This part carries a drone's two video aerials above its tail and folds for packing. Datum: the middle of its pivot, x aft, z up.

- Pivot: a 1 mm pin along y, held by the roof.
- Two roof slots span y 4.8 to 6.5 on each side. Their floors are 2.45 below the pivot and their front ends 4.05 ahead of it.
- A V-rib 0.32 high stands on each slot's inner face, from 1.2 below the pivot downward. Its flanks rise at 30° to the face, to a crest 0.2 wide. It should hold the part in both positions.
- In use it leans back 22°. It folds 68° further, onto a block whose end is 3.2 behind the pivot and 5.8 to 6.9 below it.
- Folded, it passes between two 50 mm rims centred at (5.7, ±40).
- Each aerial is a film 12.5 x 5.4 x 0.15 mm on a 0.81 mm lead. The two should point different ways.
- Load: 5 N forward at (14.7, 15, 16.2).

Build rate is 30,000 a year.

Two aerials that point different ways suggest a V. The arms lean out 21° each from a crossbar, 1.9 mm thick with a 9.9 mm chord. Folded, they clear the rims by about 2.8 mm.

PC-ABS suits the sprung lugs, and moulding forms the recesses at no extra work. Each lug is 1.2 mm thick at its root with a 1.1 mm eye. Riding over the rib springs it outward by about 0.2 mm. Grooves in its inner face catch the rib when raised and when folded.

A toe ahead of the pivot stands on the slot's floor. The load's 81 N·mm acts on it at about 2.45 mm, giving 33 N on roughly 1 mm², or 34 MPa.

The aerials lie in 0.15 mm recesses on the outer faces. A 0.9 mm groove takes the leads, and a 0.98 mm deep pocket the solder joints, which leaves 0.92 mm of wall.

The part in CadQuery (millimetres):

```python
"""Fin, drawn about its pivot before it leans back: x along the chord, z square to the crossbar. In use it is turned 22 degrees aft about y."""

import math
import cadquery as cq

FIN_RAKE = 22
FIN_FOLD = 90 - FIN_RAKE
FIN_T, FIN_BASE, FIN_TOP, FIN_SPREAD, FIN_KNEE_Y, FIN_BEND_R = 1.9, 3.2, 21.4, 21, 9.3, 3.6
FIN_FRONT, FIN_CHORD, FIN_SWEEP, FIN_TIP_BREAK, FIN_TIP_R = -2.7, 9.9, 18.5, 0.9, 3.5
LUG_Y = 5.5
LUG_T = 1.2
LUG_R = 2.3
LUG_TOE = 2.9
ROOT_R = 0.4
SLOT_FLOOR = 2.45
PIN_LEAD = 0.12
EYE_D = 1.1
EAR_Y = LUG_Y - LUG_T / 2 - 0.1
DETENT_FROM = 1.2
DETENT_H = 0.32
DETENT_FLANK = 30
DETENT_PRELOAD = 0.02
GROOVE_X, GROOVE_W, POCKET_W, POCKET_DEPTH, POCKET_TO = 5.2, 0.9, 1.8, 0.98, 7.5  # for the antenna leads and their soldered ends
ANTENNA_W = 5.4
ANTENNA_FROM = 3.5
ANTENNA_TO = 16
ANTENNA_T = 0.15


def tan(degrees):
    return math.tan(math.radians(degrees))


def polar(r, degrees):
    return r * math.cos(math.radians(degrees)), r * math.sin(math.radians(degrees))


def detent(start, end, sunk=0.0):
    """A low V-rib on the slot's inner face at +y, from start to end below the pivot; less sunk, it is the groove that it sits in."""
    tip = EAR_Y + DETENT_H - sunk
    half = DETENT_H / tan(DETENT_FLANK) + 0.1
    points = [(-half, tip - DETENT_H), (-0.1, tip), (0.1, tip), (half, tip - DETENT_H), (half, EAR_Y - 0.3), (-half, EAR_Y - 0.3)]
    return cq.Workplane("XY", origin=(0, 0, -end)).polyline(points).close().extrude(end - start)


def fin_vee(inset=0.0):
    """The room above the fin's outer face, moved in by inset, along the whole chord."""
    base, top = FIN_BASE + inset, FIN_TOP + 4
    knee = FIN_KNEE_Y - inset * tan(45 - FIN_SPREAD / 2)
    tip = knee + (top - base) * tan(FIN_SPREAD)
    return (
        cq.Workplane("YZ", origin=(-20, 0, 0))
        .polyline([(-knee, base), (knee, base), (tip, top), (-tip, top)])
        .close()
        .extrude(40)
        .edges("|X and <Z")
        .fillet(FIN_BEND_R - inset)
    )


def fin_edge_x(z):
    return FIN_FRONT + (z - FIN_BASE) * tan(FIN_SWEEP)


def arm_plane():
    """On the outer face of the arm on +y: x along the chord, y up the arm, z into it."""
    c, s = polar(1, FIN_SPREAD)
    return cq.Plane(origin=(0, FIN_KNEE_Y, FIN_BASE), xDir=(1, 0, 0), normal=(0, -c, s))


def arm_outline(width, low, high):
    """A strip on the arm's plane, swept back like the arm."""
    middle = lambda up: fin_edge_x(FIN_BASE + up * polar(1, FIN_SPREAD)[0]) + FIN_CHORD / 2
    return [(middle(low) - width / 2, low), (middle(low) + width / 2, low), (middle(high) + width / 2, high), (middle(high) - width / 2, high)]


def antenna_recesses():
    """A recess in each arm that runs out at its foot, the pocket under it for the solder joint, and the groove for the leads."""
    outline = arm_outline(ANTENNA_W + 0.2, ANTENNA_FROM - 0.1, ANTENNA_TO + 0.1)
    run = 1.2 * ANTENNA_T / tan(FIN_SPREAD)
    mouth = [(x + dx, y + dy) for (x, y), (dx, dy) in zip(outline, ((-0.2, -run), (0.05, -run), (0.2, 0), (-0.05, 0)))]
    recess = (
        cq.Workplane(arm_plane())
        .polyline(mouth)
        .close()
        .workplane(offset=ANTENNA_T)
        .polyline(outline)
        .close()
        .loft(ruled=True)
    )
    groove = fin_vee().cut(fin_vee(GROOVE_W)).intersect(
        cq.Workplane("XY").center(GROOVE_X, 0).rect(GROOVE_W, 40).extrude(FIN_BASE + ANTENNA_FROM)
    )
    top = FIN_BASE + POCKET_TO * polar(1, FIN_SPREAD)[0]
    pocket = fin_vee().cut(fin_vee(POCKET_DEPTH)).intersect(
        cq.Workplane("XY").box(POCKET_W, 10, top, centered=(True, False, False)).translate((GROOVE_X, FIN_KNEE_Y, 0))
    )
    return [recess.mirror("XZ", union=True), pocket.mirror("XZ", union=True), groove]


def fin_lug():
    """The lug on +y. Its toe, ahead of the pivot, stands on the slot's floor when the fin is upright."""
    def on_floor(ahead):
        (x, z), (dx, dz) = polar(SLOT_FLOOR, FIN_RAKE - 90), polar(ahead, FIN_RAKE)
        return x - dx, z - dz

    top, under, behind = FIN_BASE + 0.3, polar(LUG_R, FIN_RAKE - 90), (LUG_R, 0)
    chain = [behind, (LUG_R + 0.03, 1.9), (LUG_R + 1.5, top), (FIN_FRONT + 0.15, top), (FIN_FRONT + 0.4, -2.8), on_floor(LUG_TOE), on_floor(LUG_TOE - 0.9), under]
    wires = []
    for side in (-1, 1):
        at = lambda x, z: cq.Vector(x, LUG_Y + side * (LUG_T / 2 + (z - FIN_BASE) * tan(0.6)), z)
        edges = [cq.Edge.makeLine(at(*p), at(*q)) for p, q in zip(chain, chain[1:])]
        edges.append(cq.Edge.makeThreePointArc(at(*under), at(*polar(LUG_R, -30)), at(*behind)))
        wires.append(cq.Wire.assembleEdges(edges))
    return cq.Workplane(obj=cq.Solid.makeLoft(wires, True))


def fin_eye(reach=1):
    """Through one lug, with a lead-in for the pin."""
    r, face = EYE_D / 2, LUG_Y + LUG_T / 2 - 0.1
    return (
        cq.Workplane("XY")
        .polyline([(0, EAR_Y), (r, EAR_Y), (r, face - PIN_LEAD), (r + PIN_LEAD, face), (r + PIN_LEAD, face + reach), (0, face + reach)])
        .close()
        .revolve(360, (0, 0, 0), (0, 1, 0))
    )


def detent_grooves():
    """In each lug's inner face, where the rib stands with the fin raised and with it folded."""
    groove = detent(DETENT_FROM - 0.1, LUG_R + 1, DETENT_PRELOAD)
    return [groove.rotate((0, 0, 0), (0, 1, 0), -FIN_RAKE - fold).mirror("XZ", union=True) for fold in (0, FIN_FOLD)]


def make_fin():
    low = FIN_BASE - 1
    fin = (
        cq.Workplane("XZ", origin=(0, 20, 0))
        .polyline([(fin_edge_x(low), low), (fin_edge_x(low) + FIN_CHORD, low), (fin_edge_x(FIN_TOP) + FIN_CHORD, FIN_TOP), (fin_edge_x(FIN_TOP), FIN_TOP)])
        .close()
        .extrude(40)
        .edges("|Y and >Z").edges("<X").fillet(FIN_TIP_R)
        .edges("|Y").edges(">X").chamfer(FIN_TIP_BREAK)
        .intersect(fin_vee())
        .cut(fin_vee(FIN_T))
    )
    # the tips are bevelled above their widest line
    widest = FIN_TOP - FIN_TIP_BREAK
    y = FIN_KNEE_Y + (widest - FIN_BASE) * tan(FIN_SPREAD)
    bevel = (
        cq.Workplane("YZ", origin=(-20, 0, 0))
        .polyline([(y, widest), (y + 1, widest), (y + 1, FIN_TOP), (y - 0.3, FIN_TOP)])
        .close()
        .extrude(40)
    )
    fin = fin.cut(bevel.mirror("XZ", union=True))

    lug = fin_lug()
    fin = fin.union(lug).union(lug.mirror("XZ"))
    # the lugs' roots, along the flat underside
    reach = LUG_Y + LUG_T
    roots = cq.selectors.BoxSelector((-5, -reach, FIN_BASE - 0.01), (5, reach, FIN_BASE + 0.01))
    fin = fin.edges("|X").edges(roots).fillet(ROOT_R)

    for tool in [*antenna_recesses(), *detent_grooves(), fin_eye().mirror("XZ", union=True)]:
        fin = fin.cut(tool)
    return fin


result = make_fin()
```
